The last gear in the drive of a small robot's wheel sits on the wheel's axle, inside a closed, greased case. It meshes with a steel pinion of 12 teeth, module 0.8, 20° pressure angle and +0.3 profile shift, at a centre distance of 21.6 mm, and must reduce the speed 3.5 times. The axle has a round seat of 8.08 mm. Along the axle there are 4.7 mm between a bush's flange and the next gear, and the pinion's teeth cover all of that; the case's pocket is 36.5 mm across. The wheel takes 0.2 N m steadily and 0.6 N m at peak, at 112 rpm, in both directions. Each robot has two, so 200 are needed a year.

A ratio of 3.5 to a 12-tooth pinion means 42 teeth, and (12 + 42) × 0.8 / 2 gives exactly the 21.6 mm between centres. The pinion's +0.3 shift saves its few teeth from undercut, so this gear gets −0.3 and the distance stays the same. Its tip diameter is then 34.7 mm, 0.9 mm clear of the pocket. The teeth are thinned by 0.05 mm for backlash.

It is 4 mm wide, which leaves 0.7 mm of the axial room as play on its two sides.

At peak the teeth carry 0.6 N m / 16.8 mm = 36 N. With a form factor of about 0.37 that is 36 / (4 × 0.8 × 0.37) = 30 MPa, and a third of it in steady running. Acetal stands that, runs quietly against steel and needs little grease.

The blank is turned from rod and hobbed, which suits 200 a year. The plain 8 mm bore presses onto the axle's 8.08 mm seat without a key; its grip at peak torque is to be tested.

CAD program (FreeCAD, mm):

```python
"""Output gear. z runs along the axle from the motor's face: the bush's flange ends at 3, and the next gear starts at 7.7."""

import math
import FreeCAD as App
import Part
from FreeCAD import Vector

STAGES, SHIFT, BACKLASH = [(0.5, 12, 48), (0.7, 12, 45), (0.8, 12, 42)], 0.3, 0.05
tip_d = lambda module, teeth, shift: module * (teeth + 2 + 2 * shift)
GEAR_Z = [(4.2, 7.2), (7.7, 11.2), (3.15, 7.15)]
GEAR_BORES = (5, 6, 8)


def polar(r, angle):
    return Vector(r * math.cos(math.radians(angle)), r * math.sin(math.radians(angle)), 0)


def toothed(module, teeth, shift):
    """A 20 degree involute gear with one tooth on +x."""
    angle, pitch, tip = math.radians(20), module * teeth / 2, tip_d(module, teeth, shift) / 2
    base, root, involute = pitch * math.cos(angle), tip - 2.25 * module, lambda a: math.tan(a) - a
    thickness = module * (math.pi / 2 + 2 * shift * math.tan(angle)) - BACKLASH
    half = lambda r: math.degrees(thickness / 2 / pitch + involute(angle) - involute(math.acos(min(1, base / r))))
    flank, step, edges = (max(root, base), (max(root, base) + tip) / 2, tip), 360 / teeth, []
    for k in range(teeth):
        at = lambda r, side: polar(r, k * step + side * half(r))
        if base > root:
            edges.append(Part.LineSegment(at(root, -1), at(base, -1)).toShape())
        edges.append(Part.Arc(*[at(r, -1) for r in flank]).toShape())
        edges.append(Part.Arc(at(tip, -1), at(tip, 0), at(tip, 1)).toShape())
        edges.append(Part.Arc(*[at(r, 1) for r in reversed(flank)]).toShape())
        if base > root:
            edges.append(Part.LineSegment(at(base, 1), at(root, 1)).toShape())
        edges.append(Part.Arc(at(root, 1), polar(root, (k + 0.5) * step), polar(root, (k + 1) * step - half(root))).toShape())
    return Part.Face(Part.Wire(edges))


stage = 2

module, _, teeth = STAGES[stage]
z0, z1 = GEAR_Z[stage]
gear = toothed(module, teeth, -SHIFT).translated(Vector(0, 0, z0)).extrude(Vector(0, 0, z1 - z0))
bore = Part.makeCylinder(GEAR_BORES[stage] / 2, z1 - z0, Vector(0, 0, z0))

result = gear.cut(bore)
Part.show(result)
```
